At the end of a robot's forearm, a level-held body carries the tool's upright turning drive; 300 are needed a year, for dry indoor use. From the pivot axis and the middle plane, the forearm's tip is 78 mm wide with a 32 mm radius and is held by a 30 mm pin and sleeve, one either side, with the pin's flange fixed by four M4 on a 45 mm circle; the drive's axis is 100 mm ahead, its reducer bolts on from below at −23 mm (70 mm pilot, eight M5 on 82 mm), and its 60 mm square motor stands on a face at +2 mm (50 mm pilot, four M4 on 70 mm). A levelling rod, 111 mm to the near side, pulls with up to 850 N on a 20 mm pin 119 mm ahead and 107 mm up.

The rod pulls far off the middle plane, so it twists the body with 850 × 0.111 = 94 N m. An open bracket twists far more than a closed section. I make a closed box round the motor, with a 16 mm cross wall between it and the forearm's tip.

The near and front walls rise toward the lug that takes the rod's pin. The far wall stays lower, as no rod pulls there.

A356 keeps the weight at the arm's end down, and sand casting forms the motor room and the fork with a single core. The room is 90 × 67 mm; the body is 94 mm wide.

Two ears leave an 82 mm gap, so the forearm's tip has 2 mm free on each side. Their 30 H7 bores and the lug's 20 H7 bore are machined in one set-up, because any error between these axes would tilt the tool. Reducer and motor pilots share one stepped bore, which keeps the drive in line.

CAD program (FreeCAD, mm):

```python
"""Wrist carrier."""

import FreeCAD as App
import Part
from FreeCAD import Vector
import math

X, Y, Z = Vector(1, 0, 0), Vector(0, 1, 0), Vector(0, 0, 1)
PITCH = {3: 0.5, 4: 0.7, 5: 0.8, 6: 1, 8: 1.25, 10: 1.5, 12: 1.75, 14: 2}
DRILL_POINT = 140
LEAD = 0.5  # lead-in of seats and spigots
STOCK = 3  # left on cast faces for machining
FIT = "H7"
SIDE = App.Rotation(X, Z, -Y, "ZXY")  # profiles in x and z
FRONT = App.Rotation(Y, Z, X, "ZXY")  # profiles in y and z


def facing(normal, x=0, y=0, z=0):
    return App.Placement(Vector(x, y, z), App.Rotation(X, normal.cross(X), normal, "ZXY"))


def polar(radius, angle):
    return radius * math.cos(math.radians(angle)), radius * math.sin(math.radians(angle))


def ring(count, circle, start=0):
    return [polar(circle / 2, start + 360 * k / count) for k in range(count)]


def grid(dx, dy, x=0, y=0):
    return [(x + i * dx / 2, y + j * dy / 2) for i, j in ((-1, -1), (1, -1), (1, 1), (-1, 1))]


def lean(length, angle):
    return length * math.tan(math.radians(angle))


WRIST_X = 100  # pivot axis to the drive's axis
UPPER_CRANK = polar(160, 42)  # from the pivot axis to the levelling rod's pin
MOTOR_PILOT, MOTOR_CIRCLE, MOTOR_SCREW = 50, 70, 4
WAVE_FLANGE = 92
WAVE_PILOT, WAVE_PILOT_H = 70, 3
WAVE_SCREWS = ring(8, 82, 22.5)
WAVE_WALL = 25  # between a wrist motor's flange and its reducer
PIVOT_SEAL = (30, 47, 7)
FOREARM_Y = 39  # half width over its machined faces
PIN_D = 20
LUG_Y = (-60, -40)
CARRIER_W, CARRIER_CORNER = 94, 25
CARRIER_FRONT, CARRIER_UNDER = WRIST_X + CARRIER_W / 2, -20
CARRIER_ROOM, CARRIER_ROOM_X = (90, 67, 21), WRIST_X - 4  # length, width and corner of the motor's room, and its middle
CARRIER_FORK_X, CARRIER_FORK_Y = 35, 41  # the room for the forearm's tip
CARRIER_FAR_EDGE = [(CARRIER_FORK_X, 50), (85, 50), (120, 14)]  # x and z of the far wall's edge
EAR_D, EAR_Y, LUG_D = 64, 61, 46
CARRIER_BACK_EDGE = [(30, 31), (66, 45), (97, 100)]  # x and z of the near wall's edge, from the ear to the lug
CARRIER_FRONT_EDGE = [(-CARRIER_ROOM[1] / 2, 70), (-8, 33), (36, 14)]  # y and z of the front wall's edge, from the lug down
TURN_FACE_Z = -23
TURN_MOTOR_Z = TURN_FACE_Z + WAVE_WALL
TURN_FACE, TURN_MOTOR_FACE = facing(-Z, WRIST_X, z=TURN_FACE_Z), facing(Z, WRIST_X, z=TURN_MOTOR_Z)
WAVE_SEAT = [(WAVE_PILOT, WAVE_PILOT_H + 1, FIT), (MOTOR_PILOT, WAVE_WALL + STOCK, FIT)]
TURN_SEAT = (TURN_FACE, WAVE_SEAT)
TURN_MOTOR_PAD = (CARRIER_ROOM[0] - 2, CARRIER_ROOM[1] - 2, CARRIER_ROOM[2] - 1)  # length, width and radius of the milled floor
EAR_BORES = [(facing(Y * side, y=side * EAR_Y), [(PIVOT_SEAL[0], EAR_Y - FOREARM_Y, FIT)]) for side in (-1, 1)]
LUG_BORE = (facing(-Y, UPPER_CRANK[0], LUG_Y[0], UPPER_CRANK[1]), [(PIN_D, LUG_Y[1] - LUG_Y[0] + STOCK, FIT)])
LUG_SPOT_Y = -CARRIER_ROOM[1] / 2
LUG_SPOT = (facing(Y, UPPER_CRANK[0], LUG_SPOT_Y, UPPER_CRANK[1]), [(28, LUG_SPOT_Y - LUG_Y[1])])
LUG_NECK, LUG_NECK_D = [(108, -19, 15), (118, -33, 104)], 54  # the axis of the swelling under the lug


def outline(points, plane):
    """A face through points (u, v); a third number rounds that corner."""
    count, corners, edges = len(points), [], []
    for k, p in enumerate(points):
        corner = Vector(p[0], p[1], 0)
        if len(p) > 2:
            r = p[2]
            before, after = points[k - 1], points[(k + 1) % count]
            back = (Vector(before[0], before[1], 0) - corner).normalize()
            ahead = (Vector(after[0], after[1], 0) - corner).normalize()
            half = back.getAngle(ahead) / 2
            middle = (back + ahead).normalize() * (r / math.sin(half) - r)
            corners.append((corner + back * (r / math.tan(half)), corner + middle, corner + ahead * (r / math.tan(half))))
        else:
            corners.append((corner,))
    for k, corner in enumerate(corners):
        if len(corner) > 1:
            edges.append(Part.Arc(*corner).toShape())
        edges.append(Part.LineSegment(corner[-1], corners[(k + 1) % count][0]).toShape())
    face = Part.Face(Part.Wire(edges))
    face.Placement = plane
    return face


def arc_outline(arc, corners):
    """A closed wire in XY: an arc through three points, then lines from its end back to its start."""
    a, b, c = [Vector(u, v, 0) for u, v in arc]
    lines = Part.makePolygon([c, *[Vector(u, v, 0) for u, v in corners], a])
    return Part.Wire([Part.Arc(a, b, c).toShape(), *lines.Edges])


def rounded_rect(w, h, r, plane):
    return outline([(*p, r) for p in grid(w, h)], plane)


def turn(points, plane):
    """Revolves points (radius, z) about the plane's normal."""
    corners = [Vector(r, 0, z) for r, z in points]
    body = Part.Face(Part.makePolygon(corners + corners[:1])).revolve(Vector(0, 0, 0), Z, 360)
    body.Placement = plane
    return body


def solid(profile):
    """A turned outline, closed along its axis."""
    return [(0, profile[0][1]), *profile, (0, profile[-1][1])]


def bore_profile(steps):
    """(radius, z) from the mouth inward."""
    points, z = [], 0
    for d, depth, *fit in steps:
        points += [(d / 2 + LEAD, z), (d / 2, z - LEAD)] if fit else [(d / 2, z)]
        z = -depth
        points.append((d / 2, z))
    return points


def bore_tool(bore, above=2 * STOCK):
    face, steps = bore
    points = bore_profile(steps)
    straight = points[0][0] == points[1][0]
    return turn(solid([(points[0][0], above), *points[straight:]]), face)


def tapped(face, points, m, depth):
    """Tools for tapped holes; taps need some drilled hole under their tips."""
    r, core = m / 2, round(m - PITCH[m] + 0.01, 1) / 2
    end = -depth - 3 * PITCH[m]
    profile = [(0, 2), (r, 2), (r, -depth), (core, -depth), (core, end), (0, end - core / lean(1, DRILL_POINT / 2))]
    return [turn(profile, face * App.Placement(Vector(x, y, 0), App.Rotation())) for x, y in points]


def flat_tool(d, plane, amount=4 * STOCK):
    """Machines off all that stands above this face."""
    tool = Part.makeCylinder(d / 2, amount)
    tool.Placement = plane
    return tool


def draft_wedge(low, high):
    """A section that is widest at the parting, from low to high, all along x."""
    far, fall = 200, lean(200, 1)
    points = [(0, low), (far, low + fall), (far, high - fall), (0, high), (-far, high - fall), (-far, low + fall)]
    face = outline(points, App.Placement(Vector(-2 * CARRIER_FRONT, 0, 0), FRONT))
    return face.extrude(X * (4 * CARRIER_FRONT))


def carrier_plan(z):
    """The carrier seen from above; its front leans back from the parting."""
    half, r, front = CARRIER_W / 2, CARRIER_CORNER, CARRIER_FRONT
    return outline([(-60, -half), (front - 0.5, -half, r), (front + 0.5, 0), (front - 0.5, half, r), (-60, half)], facing(Z, z=z))


def wrist_carrier_skin():
    a, b, c = CARRIER_BACK_EDGE
    top = UPPER_CRANK[1]
    corners = [(c[0] + 4, top), (CARRIER_FRONT - 10, top), (CARRIER_FRONT - 9, top - 22), (CARRIER_FRONT + 3, top - 52), (CARRIER_FRONT + 3, CARRIER_UNDER), (0, CARRIER_UNDER), (0, a[1] - 1)]
    side = arc_outline(CARRIER_BACK_EDGE, corners)
    end = side.makeOffset2D(-lean(EAR_Y, 1), 2).Wires[0]
    halves = [Part.makeLoft([side, end.translated(Z * h)], True, True) for h in (-EAR_Y, EAR_Y)]
    drafted = halves[0].fuse(halves[1]).removeSplitter()
    drafted.Placement = App.Placement(Vector(0, 0, 0), SIDE)

    carrier = drafted.common(carrier_plan(-50).extrude(Z * 200))
    carrier = carrier.common(draft_wedge(CARRIER_UNDER + 0.2, 2 * top))

    # the reducer's boss
    low = TURN_FACE_Z - 2 * STOCK
    boss = Part.makeCylinder(WAVE_FLANGE / 2 - 0.5, CARRIER_UNDER + 3 - low, Vector(WRIST_X, 0, low))
    boss = boss.common(draft_wedge(TURN_FACE_Z - STOCK, top))

    ears = turn(solid([(EAR_D / 2 - 0.5, -EAR_Y - 2), (EAR_D / 2 + 0.8, 0), (EAR_D / 2 - 0.5, EAR_Y + 2)]), facing(Y))

    # the wall swells into the lug
    foot, head = Vector(*LUG_NECK[0]), Vector(*LUG_NECK[1])
    neck = Part.makeCylinder(LUG_NECK_D / 2, (head - foot).Length, foot, head - foot)
    neck = neck.common(drafted).common(Part.makeBox(400, 100, 400, Vector(-100, -CARRIER_FORK_Y - 100, -100)))

    lug = turn(solid([(LUG_D / 2, LUG_Y[0] - 2), (LUG_D / 2 + LEAD, LUG_SPOT_Y + 1)]), facing(Y, UPPER_CRANK[0], 0, top))
    for body in (boss, ears, neck, lug):
        carrier = carrier.fuse(body).removeSplitter()
    return carrier


def wrist_carrier_core():
    a, b, c = CARRIER_FRONT_EDGE
    near, floor, top = a[0], TURN_MOTOR_Z + 2, 160
    far_end, front = CARRIER_FAR_EDGE[-1][0], CARRIER_FRONT + 20

    core = rounded_rect(*CARRIER_ROOM, facing(Z, CARRIER_ROOM_X, z=floor)).extrude(Z * (top - floor))
    core = core.makeFillet(3, [e for e in core.Edges if e.BoundBox.ZMax < floor + 1])

    fork = outline([(-60, -CARRIER_FORK_Y), (CARRIER_FORK_X, -CARRIER_FORK_Y, 3), (CARRIER_FORK_X, CARRIER_FORK_Y, 3), (-60, CARRIER_FORK_Y)], facing(Z, z=-50))
    fork = fork.extrude(Z * (top + 50))

    far_wall = outline([*CARRIER_FAR_EDGE, (far_end, top), (CARRIER_FORK_X, top)], App.Placement(Vector(0, near, 0), SIDE))
    far_wall = far_wall.extrude(Y * (EAR_Y - near))

    above = Part.Face(arc_outline(CARRIER_FRONT_EDGE, [(EAR_Y, c[1]), (EAR_Y, top), (near, top)]))
    above.Placement = App.Placement(Vector(far_end, 0, 0), FRONT)
    above = above.extrude(X * (front - far_end))

    pilot_r = MOTOR_PILOT / 2 - STOCK
    pilot = Part.makeCone(pilot_r, pilot_r - lean(55, 0.5), 55, Vector(WRIST_X, 0, floor + 1), -Z)
    for body in (fork, far_wall, above, pilot):
        core = core.fuse(body).removeSplitter()
    return core


carrier = wrist_carrier_skin().cut(wrist_carrier_core())

tools = [flat_tool(WAVE_FLANGE + 20, TURN_FACE)]
tools.append(rounded_rect(*TURN_MOTOR_PAD, facing(Z, CARRIER_ROOM_X, z=TURN_MOTOR_Z)).extrude(Z * STOCK))
tools += [flat_tool(EAR_D + 10, face) for face, steps in (*EAR_BORES, LUG_BORE)]
tools += [bore_tool(bore) for bore in (TURN_SEAT, *EAR_BORES, LUG_BORE, LUG_SPOT)]
tools += tapped(TURN_FACE, WAVE_SCREWS, 5, 10)
tools += tapped(TURN_MOTOR_FACE, ring(4, MOTOR_CIRCLE, 45), MOTOR_SCREW, 11)
tools += tapped(EAR_BORES[0][0], ring(4, 45), 4, 10)
for tool in tools:
    carrier = carrier.cut(tool)

result = carrier.removeSplitter()
Part.show(result)
```
